A 74 g battery is strapped crosswise on the top plate of a quadcopter and needs a soft seat that stops it sliding; 300 a year. From the aircraft's centre, with y toward the tail, the battery covers x ±30.5 and y -8 to 23, while the plate there is 38 mm wide and has two windows, 18 mm across x: one 12 mm long centred at (0, 1), one 8 mm long centred at (0, 14.5). Four press nuts stand 0.6 mm proud of the plate at (±13.5, -5) and (±15.5, 24), each 4.2 mm across, and must not touch the battery's soft cells. The strap comes up through a slot in the plate, 14.5 x 2.4 mm, centred at (0, 23.6). A hard landing presses the battery down with 7.3 N.

The hard nut rims under a soft pack decide both the thickness and the outline. Foam 2 mm thick leaves 1.4 above the 0.6 rims. At 36 x 34, centred at y 9.5, the pad reaches x ±18 and y -7.5 to 26.5. That covers all four rims, by about 0.2 at the tightest, and stays about 1 mm inside the plate's edges.

A 14.5 wide notch in the rear edge begins where the strap's slot does, so the strap comes up freely while the foam on both sides still covers the rear nuts.

It is laser cut from self-adhesive sheet, which needs no tool for a flat outline. Of the roughly 1,100 mm² under the battery, about 730 are backed by the plate; the rest lies over its windows. On the backed part 7.3 N is about 10 kPa, still a light load for foam. The corners have a radius of 3.

The model, in OpenSCAD:

```openscad
// Battery pad. The origin is the middle of its underside, which lies at (0, 9.5) from the aircraft's centre.

$fn = 96;

STRAP_SLOT = [14.5, 2.4];
PAD_SIZE = [36, 34];  // it covers the press nuts under the pack
PAD_T = 2;
PAD_Y = 9.5;
PACK = [61, 31, 18.5];
PACK_AT = [0, 7.5];
PACK_REAR = PACK_AT[1] + PACK[1] / 2;
STRAP_T = 1.2;
STRAP_REAR = PACK_REAR + STRAP_T / 2;

module rounded_rectangle(size, r) {
    offset(r = r)
        square([size[0] - 2 * r, size[1] - 2 * r], center = true);
}

linear_extrude(height = PAD_T)
    difference() {
        rounded_rectangle(PAD_SIZE, 3);
        translate([0, STRAP_REAR - STRAP_SLOT[1] / 2 - PAD_Y + PAD_SIZE[1] / 2])
            rounded_rectangle([STRAP_SLOT[0], PAD_SIZE[1]], 1);
    }
```
